Please design the housing for the two bearings that carry a crawler's driven track pulley. It is to keep belt pull away from the gearmotor.

All heights count outward from its mounting face, z = 0:
- It sits on a 58 mm flange, held by four M4 cap screws (heads 7 mm) on a 50 mm circle.
- The gearmotor's round holder, 39 mm across, centres it and stands up to z = 11.5.
- Bearings 17 × 26 × 5 start at z = 12 and z = 25. A shaft seal 20 × 26 × 4 ends at z = 34.5.
- The pulley turns around it, with a bore of 75 mm up to z = 17 and 69 mm beyond. The shaft's arms sweep past at z = 36.

The belt pulls sideways with up to 606 N at z = 27. Water and milk powder get into the pulley. Two per crawler make 80 a year.

Everything here is round and must run true to one axis, so the cap is turned from 6061 bar, and only its four 4.5 mm screw holes are drilled afterwards.

The outer bearing's middle lies at z = 27.5, almost exactly under the belt's pull. It takes nearly the whole load, and the inner one steadies the shaft. Both seats are 25.985 mm, a light press for the 26 mm rings. Between them a land stands 1.5 mm inward and is a shoulder for each. The seal has the bearings' outside diameter, so it follows the outer bearing into the same bore.

The 39 mm bore slips over the gearmotor's holder and centres the cap. Around it the body is 42 mm across, which leaves 0.5 mm beside the screw heads. Further out it steps down to a 31 mm nose, with 2.5 mm of wall round the bearings. The 2 mm web between them is the weakest place: 606 N × 14 mm puts up to 8.8 N/mm on its 4 mm span, or about 53 MPa. The tip ends at z = 35, 1 mm short of the turning arms.

The model, in CadQuery:

```python
"""Bearing cap. z = 0 lies on the cup's flange. Its two 6803 carry the pulley, so that no belt pull reaches the gearhead"""

import cadquery as cq

CLEAR = {2: 2.4, 2.5: 2.9, 3: 3.4, 4: 4.5, 5: 5.5, 6: 6.6}
BEARINGS = {"6704": (20, 27, 4, 22.3), "6802": (15, 24, 5, 17.9), "6803": (17, 26, 5, 19.9), "6805": (25, 37, 7, 28.8)}
LEAD_IN = 0.4
HOUSING_FIT = 0.015
HALF_W = 103
GEAR_FACE = 113
CUP_D = 39
CUP_FLANGE = (58, 2)
CUP_PCD = 50
CUP_WEB = 3.5
CAP_D, CAP_NOSE, CAP_FLANGE, CAP_WEB = 42, 31, 3, 2
CUP_BEARINGS = (GEAR_FACE + CUP_WEB + 0.5, 130)
SEAL_W = 4
CAP_TIP = CUP_BEARINGS[1] + BEARINGS["6803"][2] + SEAL_W + 1

CAP_START = HALF_W + CUP_FLANGE[1]

_, outside, width, _ = BEARINGS["6803"]
near, far, tip = (out - CAP_START for out in (*CUP_BEARINGS, CAP_TIP))
seat, flange = (outside - HOUSING_FIT) / 2, CUP_FLANGE[0] / 2

# The half section, in (radius, z)
section = [
    (CUP_D / 2, LEAD_IN),
    (CUP_D / 2 + LEAD_IN, 0),
    (flange, 0),
    (flange, CAP_FLANGE),
    (CAP_D / 2, CAP_FLANGE),
    (CAP_D / 2, near + CAP_WEB - LEAD_IN),
    (CAP_D / 2 - LEAD_IN, near + CAP_WEB),
    (CAP_NOSE / 2, near + CAP_WEB),
    (CAP_NOSE / 2, tip - LEAD_IN),
    (CAP_NOSE / 2 - LEAD_IN, tip),
    (seat + 0.5, tip),
    (seat, tip - 0.5),
    (seat, far),
    (seat - 1.5, far),
    (seat - 1.5, near + width),
    (seat, near + width),
    (seat, near + LEAD_IN),
    (seat + LEAD_IN, near),
    (CUP_D / 2, near),
]
part = cq.Workplane("XZ").polyline(section).close().revolve(360, (0, 0), (0, 1))

holes = (
    cq.Workplane("XY")
    .polarArray(CUP_PCD / 2, 45, 360, 4)
    .circle(CLEAR[4] / 2)
    .extrude(CAP_FLANGE)
)

result = part.cut(holes)
```
